The base frame of a site machine has two corner legs standing 690 mm apart, face to face, and this rail ties them together at the foot. Take the rail's mid-length, outer face and underside as datums. A cover panel is held against the outer face by M8 bolts 235 mm either side of the middle and 33 mm up, each into a weld nut 14 mm across flats on the inside. A floor sheet rests on the rail with its edge 11 mm in from the outer face. Axle plates 8 mm thick are welded underneath, flush with the outer face, from 290 mm outward. One rail of each pair also carries a motor post 90 mm from the middle, with about 200 N. Nothing may stand proud of the outer face. The machine lives outdoors; we need 1,200 rails a year.

The rail needs an upright face for the panel and a level one for the floor sheet and axle plates, and a rolled angle gives both. I use 45 × 45 × 5 mm in S235, sawn to 690 mm, drilled and painted after welding.

The post's 200 N gives 200 × 255 × 435 / 690 = 32 N m, about 13 MPa in this section, so strength doesn't set the size. The upright flange does: the bolt line lies 33 mm up and the weld nut reaches about 8 mm further, to 41 mm. The level flange reaches 34 mm under the floor sheet, enough for stitch welds.

Two 10.5 mm holes take the weld nuts and clear the M8 bolts. An M8 weld nut 14 mm across flats has a centring collar of 10.5 mm, 1.5 mm too large for the usual 9 mm clearance hole, and would stand off the flange on it. Both ends of the outer face carry a 3 mm bevel, so that the butt welds to the legs fill a groove and can lie flush under the panel.

The part in build123d (millimetres):

```python
"""Bottom rail."""

from build123d import *

WELD_NUT_COLLAR_D = 10.5  # M8, DIN 929; it centres the nut in its hole
FRAME_X = 390
FRAME_BOTTOM = 105
LEG = 45
ANGLE_T = 5
WELD_BEVEL = 3  # the butt welds lie flush under the panel
RAIL_SCREW_X, RAIL_SCREW_Z = 235, (138, 686)
SIDES = (-1, 1)


def angle_section(size, plane=Plane.XY):
    """Rolled equal angle with its heel at the origin, without the radii of root and toes"""
    with BuildSketch(plane) as section:
        Polygon((0, 0), (size, 0), (size, ANGLE_T), (ANGLE_T, ANGLE_T), (ANGLE_T, size), (0, size), align=None)
    return section.sketch


def angle_rail(size, plane, half_length):
    """Along X, with its outer face on y = 0; it is butt-welded between two legs."""
    with BuildPart() as rail:
        extrude(angle_section(size, plane), half_length, both=True)
        chamfer(rail.edges().filter_by(Axis.Z).group_by(Axis.Y)[0], WELD_BEVEL)
    return rail.part


with BuildPart() as rail:
    add(angle_rail(LEG, Plane.YZ, FRAME_X - LEG))
    with Locations(Plane.XZ), Locations(*[(s * RAIL_SCREW_X, RAIL_SCREW_Z[0] - FRAME_BOTTOM) for s in SIDES]):
        Hole(WELD_NUT_COLLAR_D / 2)

result = rail.part
```
